Right half of a 12 cm toy dinosaur's body; 120,000 a year. Datum: mid-plane (y = 0) and sole (z = 0), x rearward, mm.

- Left half: 1.6 pilots in 4.2 spigots, 0.8 proud, at (2.5, 51.5) and (-3.5, 26.5).
- Neck: 12.8 ball at (-1.5, 63), soft pad 5.4 × 1.5 squeezed 0.35. Stem a cone of 9° a side, 7.3 across where it leaves the ball, rearward and 30° up; swings 65° forward, 1° back, 12° sideways.
- Tail: fixed stud, ball at (13, 30), stem forward and 20° up, cross bar 14 × 7.4 × 3.8 starting 10.4 out. The tail's root has radius 8.6.
- Arm at (-7.5, 56.8): 6.6 peg, 4 spigot, 6 washer and O-ring inside.
- Leg at (0.3, 38): bores 7.6 and 4.2, O-ring 7.5 × 1.5, swing ±45°, stop ribs 95° either side of a line forward and 63° down.
- Cell holder tab 1.3 × 9 at (-10.4, 42.4); front door 14.3 × 31.9 from z = 28.15. The door's hook, 7 wide, reaches down to z = 26.85, its front face at x = -9.5. The lower cell contact's solder tab, 2.8 wide, ends at (-1.5, 33.1).
- Toe load: 1.3 N m at the hip.

The body needs many seats at exact places and a hollow for cells, so it is an ABS moulding split on the mid-plane, with one core forming the room, doorway, neck slot and tail socket. The wall is 1.5 mm, and 1.9 mm round the neck's dome, which carries the ball.

This half has the screw wells. Each leaves a 1.3 mm floor under the head and a recess for the other half's spigot.

The hip peg is 7.4 mm at its end and 7.5 mm at its root. 1.3 N m on 41 mm³ is 32 MPa, against about 40 MPa for ABS, so it needs a load test. A 4 mm spigot runs on to y = 20, where the hip screw's washer seats without clamping the leg. A curved key beside the peg, 50° to each side of the ribs' middle line, meets them at 95° and so gives the 45° swing.

The shoulder is a 6.8 mm bore with a 1.3 mm floor, which the arm's washer pulls against from inside, through its O-ring. A box with walls of 1.0 to 1.9 mm, thinnest at the seam, grips the tail's cross bar.

The part in build123d (millimetres):

```python
"""Torso right."""

import math
from bisect import bisect
from functools import cache
from itertools import accumulate
from build123d import *

NECK = (-1.5, 63)
TAIL_ROOT = (13, 30)
SHOULDER = (-7.5, 56.8)
HIP = (0.3, 38)
TAIL_DOWN = 20
STEM_UP = 30
NECK_PITCH = (-65, 1)
NECK_SWAY = 12
TRUNK = ((-36.2, 8.6, 9.8, 0.6, 2.2, 0), (-36.3, 0, 19.5, 5.5, 2.3, 0), (-33.6, -6.5, 23.8, 10, 2.5, 0), (-27, -11.3, 26, 12.6, 2.7, 0),
         (-20, -12.8, 26.8, 13.2, 2.7, 0), (-15, -12.9, 24.3, 13.1, 2.6, 0), (-11, -12.5, 18.6, 12.7, 2.5, 0), (-6, -11.9, 15.6, 12, 2.3, 0),
         (-2, -11, 11.6, 11, 2.1, 0), (2, -9.5, 8.9, 9.6, 2, 0))
WALL = 1.5
DRAFT = 1
PLAY = 0.2
PILOT = 1.55
CLEAR = 2.2
WELL = 4.2
BOSS = 4.2
SCREW_FLOOR = 1.3
ARM_WASHER = (2.7, 6, 0.5)
SPIGOT_D = 4
CELL_D = 11.6
LEAD_IN = 0.3
BALL_R = 6.4
STEM_D = 5.6
STEM_FLARE = 9
STEM_BLEND = 0.6
TEE_HALF, TEE_Z, FLATS_Z = (3.7, 7), (10.4, 14.2), 8.6  # the stud's head, a cross bar that plugs into both shells
DOME_R = 9
DOME_WALL = 1.9
SOCKET_R = 9.25
CUP_R = 5.3
PAD_D = 5.4
PAD_T = 1.5
NECK_SQUEEZE = 0.35
THROAT_AT, THROAT_R = (-6.6, 62.6), (5.9, 8)
SHOULDER_FACE, SHOULDER_R = 13.3, 4.7
SHOULDER_SEAT = 11
PEG_D = 6.6
HIP_FACE = 13.7
HIP_PEG = 18.2
HIP_END = 20
HIP_PEG_D = 7.4
HIP_PAD_R = 5.7
KEY_R, KEY_HALF, KEY_TOP = (5.6, 7), 50, 18.7  # the hip's stop, on the thigh's long axis
BODY_SCREWS, WEB_REACH = ((2.5, 51.5), (-3.5, 26.5)), 9  # a web ties the lower boss to the tail's anchor
TAB_WINDOW = (0.5, 2.4)  # in the end wall of the tail's anchor: top, from the stud's axis, and half width
BACK_PLATES = (((3.6, 55.6), (5, 53.4), (11, 53.8), (9, 57.2)), ((4.8, 51.6), (6.4, 48.6), (15, 48.6), (12.5, 52.4)), ((7, 47), (9, 43.6), (17.5, 43.4), (16, 47.2)))
PANEL_LINES = (((-9.5, 51), (-9.2, 42), (-8.4, 37)), ((-9.4, 48.4), (-2.2, 49.7), (-0.3, 46.4)), ((-9.3, 44.6), (-0.9, 46.4)),
               ((-15, 41.2), (-12.6, 39.6), (-10.2, 35)), ((-1.4, 50.8), (4, 52.4)))
BACK_VENTS = (((6.2, 56.1), (9.5, 57.1)), ((7.9, 51.6), (12, 52.7)), ((10.1, 47), (14.5, 47.9)))
GROOVE, VENT = (0.5, 0.3), (0.9, 0.45, 3)  # wide, deep; a vent ends so far from the seam
CELL_AT, HOLDER_WALL, HOLDER_TAB = (-10.4, 42.4), 1.3, (1.3, 9, 9)  # tab: thick, long, reach
DOOR_Z = (28, 60.2)
DOOR_HALF = 7.3
DOOR_CORNER = 5
LEDGE_X = -9.6
THIGH_LEAN = 117
SIDE = Plane.XZ  # sketches of the left side: its normal points outward


def polar(r, angle, about=(0, 0)):
    return about[0] + r * math.cos(math.radians(angle)), about[1] + r * math.sin(math.radians(angle))


def place(xz, pitch=0, y=0):
    return Pos(xz[0], y, xz[1]) * Rot(0, pitch, 0)


def facing(xz, out, side=-1):
    """A frame on the cross axis through xz, so far from the mid-plane, its z pointing outward."""
    return Pos(xz[0], side * out, xz[1]) * Rot(-90 * side, 0, 0)


TAIL = place(TAIL_ROOT, TAIL_DOWN)
TAIL_STUD = TAIL * Rot(0, -90, 0)
BAY_R = CELL_D / 2 + PLAY
SHOULDER_FLOOR = SHOULDER_SEAT - SCREW_FLOOR


def row_at(rows, t):
    """The row at t (0 to 1) on the cubic spline that the rows steer."""
    last = len(rows) - 3
    knots, t = [0, 0, 0, *range(last + 1), last, last, last], t * last
    span = min(max(int(t), 0), last - 1)
    near = list(rows[span:span + 4])
    for level in (1, 2, 3):
        for j in range(3, level - 1, -1):
            share = (t - knots[span + j]) / (knots[span + j + 4 - level] - knots[span + j])
            near[j] = [a + (b - a) * share for a, b in zip(near[j - 1], near[j])]
    return near[3]


def skin_point(rows, t, angle):
    x, low, high, half, full, lift = row_at(rows, t)
    c, s = math.cos(angle), math.sin(angle)
    k = (abs(c) ** full + abs(s) ** full) ** (-1 / full)
    return Vector(x, half * c * k, (low + high) / 2 + (high - low) / 2 * (s * k + lift * (1 - (s * k) ** 2)))


@cache
def skin(rows, wall=0.0, seam=0, count=24, around=20):
    """A smooth body lofted along X; with wall, the body that lies so far inside it."""
    fine = [row_at(rows, k / 200) for k in range(201)]
    run = [0, *accumulate(math.hypot(b[0] - a[0], max(abs(q - p) for p, q in zip(a[1:4], b[1:4]))) for a, b in zip(fine, fine[1:]))]
    sections = []
    for i in range(count):
        s = run[-1] * i / (count - 1)
        k = min(bisect(run, s) - 1, 199)
        t, ring = (k + (s - run[k]) / (run[k + 1] - run[k])) / 200, []
        for j in range(around):
            a = math.radians(seam + 360 * j / around)
            across, along = skin_point(rows, t, a + 0.02) - skin_point(rows, t, a - 0.02), skin_point(rows, t + 0.002, a) - skin_point(rows, t - 0.002, a)
            ring.append(skin_point(rows, t, a) - across.cross(along).normalized() * wall)
        if i in (0, count - 1):
            x = sum(p.X for p in ring) / around
            ring = [Vector(x, p.Y, p.Z) for p in ring]
        way = ((ring[1] - ring[-1]) * 8 - (ring[2] - ring[-2])) / 12
        sections.append(Wire([Edge.make_spline([*ring, ring[0]], [way, way], parameters=list(range(around + 1)), scale=False)]))
    return Solid.make_loft(sections)


def outline(points):
    """A flat face through corners (x, y) or (x, y, radius)."""
    face = Face(Wire.make_polygon([p[:2] for p in points]))
    for p in points:
        if len(p) > 2:
            face = face.fillet_2d(p[2], [face.vertices().sort_by_distance((*p[:2], 0))[0]])
    return face


def prism(points, start, end, draft=0, on=Plane.XY):
    """An outline at height start, drawn to end and narrowing by the draft."""
    block = Solid.extrude(Pos(0, 0, start) * (points if isinstance(points, Face) else outline(points)), (0, 0, end - start))
    if draft:
        sides = [face for face in block.faces() if abs(face.normal_at().Z) < 0.5]
        block = block.draft(sides, Plane((0, 0, start), z_dir=(0, 0, end - start)), draft)
    return on.location * block


def oblong(x0, x1, y0, y1, *radius):
    return (x0, y0, *radius), (x1, y0, *radius), (x1, y1, *radius), (x0, y1, *radius)


def spun(points):
    """A profile (r, z) turned about Z."""
    return Solid.revolve(SIDE.location * outline(points), 360, Axis.Z)


def rod(at, d, start, end, draft=0, on=Plane.XY):
    """A pin or hole, d across at start and narrowing by the draft toward end."""
    base = Plane((*at, start), x_dir=(0.6, 0.8, 0), z_dir=(0, 0, end - start))
    length = abs(end - start)
    return on.location * (Solid.make_cone(d / 2, d / 2 - length * math.tan(math.radians(draft)), length, base) if draft else Solid.make_cylinder(d / 2, length, base))


def ball(radius):
    return Solid.make_sphere(radius, Plane((0, 0, 0), x_dir=(0, 1, -0.3), z_dir=(0, 0.3, 1)))


def spheroid(long, radius):
    """Drawn out along X, with its seam toward +Y."""
    arc = Edge.make_ellipse(long, radius, start_angle=0, end_angle=180)
    return Solid.revolve(Face(Wire([arc, Edge.make_line((-long, 0, 0), (long, 0, 0))])), 360, Axis.X)


def stroke(points, width):
    """The outline of a line of that width."""
    ways = [(Vector(b) - Vector(a)).normalized() for a, b in zip(points, points[1:])]
    aside = [Vector(-(a + b).Y, (a + b).X) * (width / 2 / (1 + a.dot(b))) for a, b in zip(ways[:1] + ways, ways + ways[-1:])]
    return [tuple(Vector(p) + s * way)[:2] for way in (1, -1) for p, s in list(zip(points, aside))[::way]]


def left_of(y=0):
    return prism(oblong(-90, 90, -90, 130), -y, 60, on=SIDE)


def screw_bosses(spots, right):
    """Left halves have a pilot boss with a spigot; right halves a well that takes the spigot and the screw's head."""
    return [rod(at, WELL + 2.2, 0, 22, -0.6, SIDE) if right else rod(at, BOSS, -0.8, 22, -0.6, SIDE) for at in spots]


def screw_wells(spots):
    return [rod(at, WELL, 0.8 + SCREW_FLOOR, 25, -0.6, SIDE) for at in spots]


def screw_holes(spots, right, inside):
    """The pilot holes are cored down to the shell's inside."""
    if right:
        return [*screw_wells(spots), *(rod(at, CLEAR, 0, 3, on=SIDE) for at in spots), *(rod(at, BOSS + PLAY, -1, 0.8, on=SIDE) for at in spots)]
    return [rod(at, PILOT + 0.05, -1, 18, 0.6, SIDE) & inside for at in spots]


def mouth(at, d, face, inward):
    """The lead-in chamfer of a hole on a cross axis; inward is 1 where the hole runs away from the mid-plane."""
    return rod(at, d + 2 * LEAD_IN + 0.2, face - 0.1 * inward, face + (LEAD_IN + 0.1) * inward, 45, SIDE)


def stem_angle(radius):
    """Half the angle that the stem takes up, so far from the ball's centre."""
    return math.degrees(math.asin(STEM_D / 2 / radius)) + STEM_FLARE


def stem_r(z):
    return STEM_D / 2 / math.cos(math.radians(STEM_FLARE)) + z * math.tan(math.radians(STEM_FLARE))


def cup(swing):
    """The seat that a shell closes on the ball, as deep as the stem's swing and its blend allow."""
    rim = CUP_R * math.tan(math.radians(stem_angle(BALL_R) + swing + 2))
    return SIDE.location * spun(((0, 0), (CUP_R, rim), (CUP_R + 0.2, 14), (0, 14)))


def cup_hollow(squeeze):
    return [ball(BALL_R + 0.05), rod((0, 0), PAD_D + PLAY, 0, 12, on=SIDE) & ball(BALL_R + PAD_T - squeeze)]


def tee(play=0.0):
    """The left half of a stud's cross bar."""
    half, reach = TEE_HALF
    return prism(oblong(-half - play, half + play, TEE_Z[0] - play, TEE_Z[1] + play, 0.3), 0, reach + play, 0.55, SIDE)


def anchor():
    """The box that takes a stud's cross bar, in the stud's frame."""
    half, (low, high) = TEE_HALF[0], TEE_Z
    outside = prism(oblong(-half - 1.25, half + 1.25, low - 2, high + WALL), 22, 0, 0.55, SIDE)
    return outside - prism(oblong(0.4 - half, half - 0.4, low + 0.35, high - 0.35, 0.3), -1, 23, 0.55, SIDE)


def anchor_notch():
    """Room for the cross bar, for the stem below it and for the stub of its gate above it."""
    half, (low, high) = TEE_HALF[0], TEE_Z
    stem = prism(oblong(-half - 0.1, half + 0.1, FLATS_Z - 1, low + 0.5), -1, stem_r(low) + STEM_BLEND, 0.55, SIDE)
    cone = rod((0, 0), 2 * stem_r(FLATS_Z) + 0.5, FLATS_Z - 1, FLATS_Z + 0.5)
    return [tee(0.03), stem + cone, prism(oblong(-half, half, high - 0.5, high + PLAY), -1, 2.4, 0.55, SIDE)]


def trunk(wall=0.0):
    return TAIL * skin(TRUNK, wall)


def collar(wall=0.0):
    """The neck's dome and the throat in front of it."""
    return [place(NECK) * ball(DOME_R - wall), place(THROAT_AT) * Rot(0, 0, 90) * Rot(-100, 0, 0) * spheroid(THROAT_R[1] - wall, THROAT_R[0] - wall)]


def neck_slot():
    """The stem swings in it; its ends stop the head, and its sides lie along the stem's flank at full sway."""
    first, last = STEM_UP - NECK_PITCH[1] - STEM_FLARE, STEM_UP - NECK_PITCH[0] + STEM_FLARE
    half, wide = STEM_D / 2 + 0.04, DOME_R * math.sin(math.radians(stem_angle(DOME_R) + NECK_SWAY + 1))
    rear, front = polar(half, first - 90, NECK), polar(half, last + 90, NECK)
    corners = (rear, polar(12, first, rear), polar(15, (first + last) / 2, NECK), polar(12, last, front), front)
    corner = 3.3  # from here out the ends lean in, as the stem is round
    side = rod(NECK, 2 * math.sqrt(DOME_R ** 2 - wide ** 2), wide, wide - 1.5, 90 - STEM_FLARE - NECK_SWAY - 1, SIDE)
    return (prism(corners, corner, -1, -0.6, SIDE) + prism(corners, corner, wide, 30, SIDE)) - side - rod(NECK, 2 * CUP_R - 1.6, -2, 9, on=SIDE)


def doorway(gap=0.0):
    return prism(oblong(-DOOR_HALF + gap, DOOR_HALF - gap, DOOR_Z[0] + gap, DOOR_Z[1] - gap, DOOR_CORNER - gap), -25, -8.5, on=Plane.YZ)


def shoulder_socket():
    return rod(SHOULDER, PEG_D + PLAY, SHOULDER_SEAT, 20, on=SIDE) + mouth(SHOULDER, PEG_D + PLAY, SHOULDER_FACE, -1)


def tab_window():
    """Room in the tail's anchor for the lower contact's tab, its solder and its wire, in the stud's frame and open to the seam."""
    top, half = TAB_WINDOW
    return prism(oblong(-TEE_HALF[0], top, TEE_Z[1], TEE_Z[1] + WALL + PLAY), -1, half, 0.55, SIDE)


def hip_key():
    inner, outer = ([polar(r, k * KEY_HALF - THIGH_LEAN, HIP) for k in (-1, 0, 1)] for r in KEY_R)
    return Face(Wire([Edge.make_three_point_arc(*outer), Edge.make_line(outer[2], inner[2]), Edge.make_three_point_arc(*inner[::-1]), Edge.make_line(inner[0], outer[0])]))


def torso_half(right):
    thick, long, reach = HOLDER_TAB
    tab = oblong(CELL_AT[0] - thick / 2 - 0.08, CELL_AT[0] + thick / 2 + 0.08, CELL_AT[1] - long / 2 - 0.1, CELL_AT[1] + long / 2 + 0.1)
    with BuildPart() as room:
        add([trunk(WALL), *collar(DOME_WALL)])
        add([place(NECK) * cup(NECK_SWAY), TAIL_STUD * anchor()], mode=Mode.SUBTRACT)
        add(TAIL_STUD * prism(oblong(-WEB_REACH, -TEE_HALF[0], TEE_Z[1] - 0.4, TEE_Z[1] + WALL), 22, 0, 0.55, SIDE), mode=Mode.SUBTRACT)
        add(rod(SHOULDER, ARM_WASHER[1] + 2.8, SHOULDER_FLOOR, 15, -DRAFT, SIDE), mode=Mode.SUBTRACT)
        add(rod(SHOULDER, ARM_WASHER[1] + 0.6, SHOULDER_FLOOR, 1, -DRAFT, SIDE))
        add(prism(oblong(CELL_AT[0] - 2, CELL_AT[0] + 2, CELL_AT[1] - long / 2 - 1.4, CELL_AT[1] + long / 2 + 1.4), 15, BAY_R + HOLDER_WALL + 0.3, DRAFT, SIDE), mode=Mode.SUBTRACT)
        add(prism(oblong(LEDGE_X - 6, LEDGE_X, DOOR_Z[0] - 4, DOOR_Z[0] + 0.8), 7, -1, 0.55, SIDE), mode=Mode.SUBTRACT)  # the ledge that the door hooks behind
    with BuildPart() as half:
        add(trunk())
        add([prism(plate, -1, 15, DRAFT, SIDE) & trunk(-0.7) for plate in BACK_PLATES])
        add([prism(stroke(line, GROOVE[0]), 5, 15, on=SIDE) - trunk(GROOVE[1]) for line in PANEL_LINES], mode=Mode.SUBTRACT)
        add([prism(stroke(line, VENT[0]), VENT[2], 15, -DRAFT, SIDE) - trunk(VENT[1]) for line in BACK_VENTS], mode=Mode.SUBTRACT)
        add(collar())
        add(facing(SHOULDER, 0) * spun(((0, 5), (SHOULDER_R + 0.9, 5), (SHOULDER_R, SHOULDER_FACE, 0.6), (0, SHOULDER_FACE))))
        add([rod(HIP, 2 * HIP_PAD_R, HIP_FACE, 10, -5, SIDE), rod(HIP, HIP_PEG_D, HIP_PEG, HIP_FACE - 1, -0.6, SIDE), rod(HIP, SPIGOT_D, HIP_PEG, HIP_END, on=SIDE)])
        add(prism(hip_key(), KEY_TOP, 10, -0.6, SIDE))
        add(room.part, mode=Mode.SUBTRACT)
        add([TAIL * ball(SOCKET_R), TAIL * Rot(0, 90, 0) * spun(((0, 0.9), (20, -1.1), (20, 9), (0, 9)))], mode=Mode.SUBTRACT)
        add([neck_slot(), doorway()], mode=Mode.SUBTRACT)
        add(left_of(), mode=Mode.INTERSECT)
        add([boss & trunk(WALL / 2) for boss in screw_bosses(BODY_SCREWS, right)])
        add(screw_holes(BODY_SCREWS, right, trunk(WALL)), mode=Mode.SUBTRACT)
        add([*(place(NECK) * hollow for hollow in cup_hollow(NECK_SQUEEZE)), *(TAIL_STUD * notch for notch in (*anchor_notch(), tab_window()))], mode=Mode.SUBTRACT)
        add([shoulder_socket(), rod(SHOULDER, SPIGOT_D + PLAY, 8, 12, on=SIDE), rod(HIP, PILOT + 0.05, HIP_END, HIP_FACE - 1, 0.6, SIDE), prism(tab, 5, reach + 0.1, on=SIDE)], mode=Mode.SUBTRACT)
    return half.part


with BuildPart() as half:
    mirror(torso_half(right=True), about=Plane.XZ)

result = half.part
```
